At the foot of each of a delta printer's three towers, a pair of these parts holds the tower, its belt motor and two belt idlers, one part on each flank. Heights z are from the table, radii r from the machine's axis. The floor plate's top is at z 25 and the deck's underside at z 165; both are 6 mm boards that may be cut to suit. The tower is 25.4 mm square, centred on r 198.25, with its foot at z 105.2 and 1/4 inch clamp screws at z 120 and 150. A #6 screw at r 205, z 103.45 stops it. The NEMA 17 motor (22 mm pilot, M3 on 31 mm) has its axis at r 128, z 57, and its screws are tightened from the far side of the pair. The idlers turn on #6 screws at r 179.35, z 62 and r 155.95, z 90. Up to eight thin wires enter at r 198, z 86. The belt pulls with about 100 N. We need 12,000 a year.

All interfaces lie in one plane, so this is a flat plate: 6 mm melamine-faced MDF, laser cut without tooling. Four M3 screws share the belt's 100 N over 4 × 3 × 6 = 72 mm², or 1.4 MPa, which board bears easily.

The plate fills the 140 mm between floor and deck. It runs from r 102, about 5 mm past the motor's edge, to r 210.95, flush with the tower's outer face. Two 20 mm tabs at top and bottom go through the boards and take side loads. Between them, at r 155, a screw slot crossed by a nut slot pulls each board tight without a bracket.

Both cheeks of a pair carry the full motor pattern, a 22.4 mm pilot hole and four 3.4 mm holes. One piece therefore serves either flank, and a key reaches the motor's screws through the opposite cheek. They are tightened before the belt goes on, since it then runs across the key's way to the screw at r 143.5, z 72.5. The wires get an 11 mm hole.

CAD program (CadQuery, mm):

```python
"""Motor cheek. x is the radius from the machine's axis, y the height over the table."""

import cadquery as cq

TOWER_R = 198.25
BOARD = 6
FOOT_H = 19
BASE_H = 140
FLOOR_TOP = FOOT_H + BOARD
DECK_Z = FLOOR_TOP + BASE_H
DECK_TOP = DECK_Z + BOARD
PLAY = 0.3  # of a captive nut in its slot
NO6 = (3.5, 0.794)
HOLE6 = 3.8
HOLE_QUARTER = 6.7
HOLE_M3 = 3.4
NUT6_AF = 7.9
NUT6_H = 4.4
NUT_AT, NUT_SLOT = 11, 21  # a captive nut's seat and its slot's end, from the board's edge
TOWER_W, TOWER_L, TOWER_TOP = 25.4, 812.8, 918
TOWER_FOOT = TOWER_TOP - TOWER_L
HALF = TOWER_W / 2
CHEEK_OUT = TOWER_R + HALF
BASE_CLAMPS = (120, 150)
MOTOR_CHEEK_IN, CHEEK_TABS, CHEEK_SCREW_R = 102, ((110, 130), (180, 200)), 155
DEPTH_STOP_R = 205
BASE_STOP = (DEPTH_STOP_R, TOWER_FOOT - NO6[0] / 2)
WIRE_HOLE = 11
BASE_WIRE_AT = (198, 86)
PLATE_GAP = 31.8
INNER_FACE_R = TOWER_R - PLATE_GAP / 2 - BOARD
BEARING_D = 22
PAD_T = 8
BELT_T = 1.4
IDLER_R = INNER_FACE_R - PAD_T + BEARING_D / 2
FOOT_IDLER = (IDLER_R, 62)
BACK_IDLER = (IDLER_R - BEARING_D - BELT_T, 90)
MOTOR_AT = (128, 57)
MOTOR_HOLES = 31
MOTOR_PILOT = 22


def span(x, y):
    """A rectangle of board between two x and two y."""
    return (
        cq.Workplane("XY")
        .box(x[1] - x[0], y[1] - y[0], BOARD, centered=False)
        .translate((x[0], y[0], 0))
    )


def across(middle, thickness=BOARD):
    return middle - thickness / 2, middle + thickness / 2


def nut_slot(x, y, heading, seat=NUT_AT, depth=NUT_SLOT, hole=HOLE6, nut=(NUT6_AF, NUT6_H)):
    """A screw's slot that runs in from an edge at this heading, crossed by the slot of its captive nut."""
    return (
        span((-1, depth), across(0, hole))
        .union(span((seat, seat + nut[1] + PLAY), across(0, nut[0] + PLAY)))
        .rotate((0, 0, 0), (0, 0, 1), heading)
        .translate((x, y, 0))
    )


cheek = span((MOTOR_CHEEK_IN, CHEEK_OUT), (FLOOR_TOP, DECK_Z))
for tab in CHEEK_TABS:
    cheek = cheek.union(span(tab, (FOOT_H, DECK_TOP)))

cheek = (
    cheek
    .cut(nut_slot(CHEEK_SCREW_R, FLOOR_TOP, 90))
    .cut(nut_slot(CHEEK_SCREW_R, DECK_Z, -90))
    # NEMA 17 face
    .pushPoints([MOTOR_AT])
    .circle((MOTOR_PILOT + 0.4) / 2)
    .cutThruAll()
    .pushPoints([MOTOR_AT])
    .rect(MOTOR_HOLES, MOTOR_HOLES, forConstruction=True)
    .vertices()
    .circle(HOLE_M3 / 2)
    .cutThruAll()
    .pushPoints([FOOT_IDLER, BACK_IDLER, BASE_STOP])
    .circle(HOLE6 / 2)
    .cutThruAll()
    .pushPoints([(TOWER_R, z) for z in BASE_CLAMPS])
    .circle(HOLE_QUARTER / 2)
    .cutThruAll()
    .pushPoints([BASE_WIRE_AT])
    .circle(WIRE_HOLE / 2)
    .cutThruAll()
)

result = cheek
```
